A pin is needed for the most heavily loaded joint in a pallet truck's lift: the fork frame on its lever. There is one at each fork, 300 a year.

The frame has two ribs, 12 mm thick with inner faces 74 apart, both bored 25. Between them the lever has two greased bushes, 25 bore and 20 long, centred 26 mm either side of the middle. Each bush carries 18.5 kN, and the lever swings 39 degrees in all. The pin must stay still in the ribs, so that only the bushes wear.

Both bushes are greased from one end through a standard M8 nipple. Fitters must be able to draw the pin on site after years in dust and damp.

Each bush's centre is 17 mm from its rib's, so the pin bends with 18.5 x 17 = 315 N m. On 25 mm diameter that is about 205 MPa, too near the yield of plain mild steel. Quenched and tempered 42CrMo4 has ample reserve. The pin is turned, drilled, ground and nickel-plated.

Under the 31 mm head, 10 mm are ground to 25.04 and pressed into the first rib, which stops the pin turning. The rest is 24.96, so it slides through everything else. A circlip beyond the second rib holds it, with 1 mm of end play.

A 6.8 mm bore runs in from the head to just past the far bush's middle, with a 3 mm cross hole at each bush. These lie square to the load, where bending stress is lowest and grease can get out. The mouth is tapped M8: it takes the nipple, or a puller once the nipple is out.

The part in build123d (millimetres):

```python
"""Lever pin, along z: its head bears on the first rib at z = 0, the middle between the ribs is at z = 49, and the load acts along x."""

from build123d import *

PIN_D = 20
PIN_PLAY = 0.04
MAIN_PIN_D = 25
GREASE_HOLE = 3
ROD_T = 30
LEVER_T = 20
LEVER_GAP = ROD_T + 2
LEVER_X = (LEVER_GAP + LEVER_T) / 2  # of each plate from its fork's middle
LEVER_W = LEVER_GAP + 2 * LEVER_T
RIB_T = 12
RIB_GAP = LEVER_W + 2
SIDES = (-1, 1)
UP = (Align.CENTER, Align.CENTER, Align.MIN)


def outline(*corners):
    """A face inside corners (x, y) or (x, y, radius)."""
    with BuildSketch() as sketch:
        Polygon(*[corner[:2] for corner in corners], align=None)
        for x, y, radius in (corner for corner in corners if len(corner) == 3):
            fillet(sketch.vertices().sort_by_distance((x, y))[0], radius)
    return sketch.sketch


def lathe(*profile, axis=Axis.Z, mode=Mode.ADD):
    """Revolves a profile of (radius, height), or of (x, radius) about X, into the part in hand."""
    revolve((Plane.XZ * outline(*profile)).faces(), axis=axis, mode=mode)


def rod(d, start, end, mode=Mode.ADD):
    """A round bar from start to end, added to the part in hand or taken from it."""
    way = Vector(end) - Vector(start)
    with Locations(Plane(start, z_dir=way)):
        Cylinder(d / 2, way.length, align=UP, mode=mode)


def blind_hole(d, mouth, way, depth):
    """A drilled hole with its point."""
    rod(d, mouth, Vector(mouth) + Vector(way) * depth, Mode.SUBTRACT)
    with Locations(Plane(Vector(mouth) + Vector(way) * depth, z_dir=way)):
        Cone(d / 2, 0, 0.3 * d, align=UP, mode=Mode.SUBTRACT)


PIN_HEAD = 4
PIN_TAIL = 5
PIN_SEAT = 10
PIN_PRESS = 0.04
CLIP_SLOT = 1.3
END_PLAY = 1
LEAD_IN = 1
CLIP_GROOVE = {PIN_D: 19, MAIN_PIN_D: 23.9}  # DIN 471
LINK_GRIP = LEVER_W
FRAME_GRIP = RIB_GAP + 2 * RIB_T
PULLER, PULLER_DRILL, PULLER_TAP = 8, 6.8, (12, 17)  # M8 for the nipple or a puller; the thread is 12 deep, and the 17 isn't used here, as the grease way runs deeper
LEVER_PIN_BUSHES = [FRAME_GRIP / 2 + side * LEVER_X for side in SIDES]
LINK_PIN_BORE, FRAME_PIN_BORE, LEVER_PIN_BORE = [PIN_HEAD + z + 2 for z in (LINK_GRIP / 2, FRAME_GRIP / 2, LEVER_PIN_BUSHES[1])]  # depths of the grease ways


def grease_holes(*heights):
    """Cross holes from the bore of the pin in hand to its bushes, square to the load."""
    for z in heights:
        rod(GREASE_HOLE, (0, -MAIN_PIN_D, z), (0, MAIN_PIN_D, z), Mode.SUBTRACT)


def puller_hole(z, depth):
    """The tapped hole in the lower end of the pin in hand."""
    blind_hole(PULLER_DRILL, (0, 0, z), (0, 0, 1), depth)
    rod(PULLER, (0, 0, z), (0, 0, z + PULLER_TAP[0]), Mode.SUBTRACT)


d = MAIN_PIN_D
grip = FRAME_GRIP
bore = LEVER_PIN_BORE
bushes = LEVER_PIN_BUSHES

r, groove, start = (d - PIN_PLAY) / 2, CLIP_GROOVE[d] / 2, grip + END_PLAY
head, seat, end = d / 2 + 3, (d + PIN_PRESS) / 2, grip + PIN_TAIL
with BuildPart() as pin:
    lathe((0, -PIN_HEAD), (head - LEAD_IN, -PIN_HEAD), (head, LEAD_IN - PIN_HEAD), (head, 0), (seat, 0), (seat, PIN_SEAT), (r, PIN_SEAT + LEAD_IN), (r, start),
          (groove, start), (groove, start + CLIP_SLOT), (r, start + CLIP_SLOT), (r, end - LEAD_IN), (r - LEAD_IN, end), (0, end))
    puller_hole(-PIN_HEAD, bore)
    grease_holes(*bushes)

result = pin.part
```
